A camera gimbal's pan motor hangs below a 2 mm plate, and this spacer joins the two. The motor is 56 mm across and is held by four M2.5 x 30 bolts on a 51 mm circle, which come down through the plate and need 5 mm of thread in the motor. On the motor's back lies an encoder board 45 mm across; its shaft nut stands 8 mm high, and on that sits a 14 mm rubber coupling to a slip ring above. Motor and encoder leads leave sideways through a bush for a 7 mm hole. About 4 kg hangs from it, at up to 5 g. We build 1,000 a year.

The stack inside sets the height: 8 mm of nut, 14 mm of coupling and 1 mm to spare make 23 mm. That also suits the bolts, since 2 + 23 + 5 = 30 mm.

The outside follows the motor at 56 mm. The bore is 46 mm, which clears the encoder board by 0.5 mm all round and leaves a 5 mm wall for the bolts. Their 2.9 mm holes have about 1 mm of metal on each side. That is enough, because the bolts carry the 200 N of a hard jolt in tension, about 50 N each, and the ring is only squeezed between plate and motor.

It is turned and bored from 6061 tube, so little metal goes to chips, then faced, drilled and anodised. One 7 mm port through the wall, 16 mm up from the motor, takes the lead bush.

The part in build123d (millimetres):

```python
"""Pan tower."""

import math
from build123d import *

M2, M25, M3, M4 = 2, 2.5, 3, 4
CLEAR = {M2: 2.4, M25: 2.9, M3: 3.4, M4: 4.5}
TOWER_L, TOWER_PORT = 23, 16
DRIVE_D = 56
DRIVE_BORE = 46
DRIVE_PCD = 51
HOLLOW = 7
SIDE = Plane.XZ
CUT = Mode.SUBTRACT


def swung(point, angle):
    c, s = math.cos(math.radians(angle)), math.sin(math.radians(angle))
    return (point[0] * c - point[1] * s, point[0] * s + point[1] * c, *point[2:])


def polar(radius, angle):
    return swung((radius, 0), angle)


def bolt_circle(pcd, count=4, start=45):
    return [polar(pcd / 2, start + 360 * i / count) for i in range(count)]


def level(z):
    return Plane.XY.offset(z)


def outline(points):
    """A closed sketch through (x, y) or (x, y, corner radius)."""
    flat = [p[:2] for p in points]
    if sum(a[0] * b[1] - a[1] * b[0] for a, b in zip(flat, flat[1:] + flat[:1])) < 0:
        flat.reverse()
    with BuildSketch(mode=Mode.PRIVATE) as sketch:
        Polygon(*flat, align=None)
        for radius in sorted({p[2] for p in points if len(p) > 2}):
            fillet([sketch.vertices().sort_by_distance((*p[:2], 0))[0] for p in points if p[2:] == (radius,)], radius)
    return sketch.sketch


def discs(d, points=((0, 0),)):
    with BuildSketch(mode=Mode.PRIVATE) as sketch:
        with Locations(*[p[:2] for p in points]):
            Circle(d / 2)
    return sketch.sketch


def section(points):
    """A half section (radius, z) to revolve about z."""
    return SIDE * outline(points)


def holes(plane, points, d, depth):
    """Holes from a plane, against its normal (along it, if the depth is negative)."""
    extrude(plane * discs(d, points), -depth, mode=CUT)


DRIVE_HOLES = bolt_circle(DRIVE_PCD)

r, bore = DRIVE_D / 2, DRIVE_BORE / 2
with BuildPart() as tower:
    revolve(section([(bore, 0), (r, 0), (r, TOWER_L - 0.5), (r - 0.5, TOWER_L), (bore, TOWER_L)]))
    holes(level(TOWER_L), DRIVE_HOLES, CLEAR[M25], TOWER_L)
    holes(SIDE.offset(r), [(0, TOWER_PORT)], HOLLOW, r)

result = tower.part
```
